- Slides in a control valve and sends air to one of two outlets while the other vents.
- Runs in a 12 mm bore through a block 80 long. Five ring-shaped galleries, 15 across and 5.5 wide, lie 9 apart about the middle: vent, outlet, supply, outlet, vent.
- A pilot piston is fixed to each end for good, by a socket 5 across and 4.5 deep. The pistons stop against the block's end faces.
- Total travel 4.5.
- It must stay where it was left with no force on it, and shift under 126 N, the pilot force at 4 bar. Air reaches 8 bar.
- Drillings that feed the galleries are 5 mm.
- 3,000 a year.

Rubber rings do the sealing, so the spool needs no lapped fit: it is turned in 6061 at 11.9 mm for the 12 mm bore. Their friction also holds it in place without a detent.

Between its shoulders it measures 84.5 mm, the block's 80 plus the 4.5 of travel. The tips are 5.08 mm for the press fit.

There are six grooves for 9 × 1.5 O-rings. At mid-stroke four lie 2.25 mm either side of the outlets' centres, so at each end of travel one of a pair seals on a land while the other idles in the gallery. Two more at ±28 seal the ends. A 9.3 mm root squeezes them only 10%, which keeps drag to an estimated 23 N.

Three 7 mm waists leave 75 mm² for air, against 20 mm² in a 5 mm drilling. At mid-stroke supply and vents are briefly joined.

CAD program (build123d, mm):

```python
"""Spool."""

from build123d import *

SIDES = (1, -1)


def steps(z, *lengths, lead=0.5):
    """Profile of a stepped shaft that starts at z; each length is (diameter, the z where it ends)."""
    ds, points = [0, *(d for d, _ in lengths), 0], [(0, z)]
    for before, (d, end), after in zip(ds, lengths, ds[2:]):
        points += [(d / 2 - lead, z), (d / 2, z + lead)] if d - before > 2 * lead > 0 else [(d / 2, z)]
        points += [(d / 2, end - lead), (d / 2 - lead, end)] if d - after > 2 * lead > 0 else [(d / 2, end)]
        z = end
    return [*points, (0, z)]


BLOCK_L = 80
SPOOL_D = 12
SPOOL_STROKE = 4.5
GALLERY_PITCH = 9
SPOOL_END, TIP_D, TIP_L, SPOOL_WAIST = (BLOCK_L + SPOOL_STROKE) / 2, 5, 4, 7
SPOOL = steps(-SPOOL_END - TIP_L, (TIP_D + 0.08, -SPOOL_END), (SPOOL_D - 0.1, SPOOL_END), (TIP_D + 0.08, SPOOL_END + TIP_L))
SPOOL_SEALS = [s * z for s in SIDES for z in (GALLERY_PITCH - SPOOL_STROKE / 2, GALLERY_PITCH + SPOOL_STROKE / 2, 28)]
SPOOL_GROOVES = [(9.3, z - 1, 2) for z in SPOOL_SEALS]  # greased rings, squeezed a tenth, so that 1.5 bar shifts the spool
SPOOL_WAISTS = [(SPOOL_WAIST, z, 10) for z in (-23, -5, 13)]


def outline(points):
    """A face through the points (u, v) or (u, v, corner radius)."""
    clockwise = sum(a[0] * b[1] - b[0] * a[1] for a, b in zip(points, points[1:] + points[:1])) < 0
    with BuildSketch() as sketch:
        with BuildLine():
            Polyline(*[p[:2] for p in (points[::-1] if clockwise else points)], close=True)
        make_face()
        for u, v, radius in (p for p in points if len(p) == 3):
            fillet(sketch.vertices().sort_by_distance((u, v, 0))[0], radius)
    return sketch.face()


def spun(profile, plane=Plane.XZ):
    """A profile (radius, height) revolved about the plane's second axis."""
    return Solid.revolve(plane * outline(profile), 360, Axis(plane.origin, plane.y_dir))


def ring(bore, outside, length, z=0):
    return spun([(bore / 2, z), (outside / 2, z), (outside / 2, z + length), (bore / 2, z + length)])


def groove(*grooves):
    for root, z, width in grooves:
        add(ring(root, root + 12, width, z), mode=Mode.SUBTRACT)


with BuildPart() as spool:
    add(spun(SPOOL))
    groove(*SPOOL_GROOVES, *SPOOL_WAISTS)

result = spool.part
```
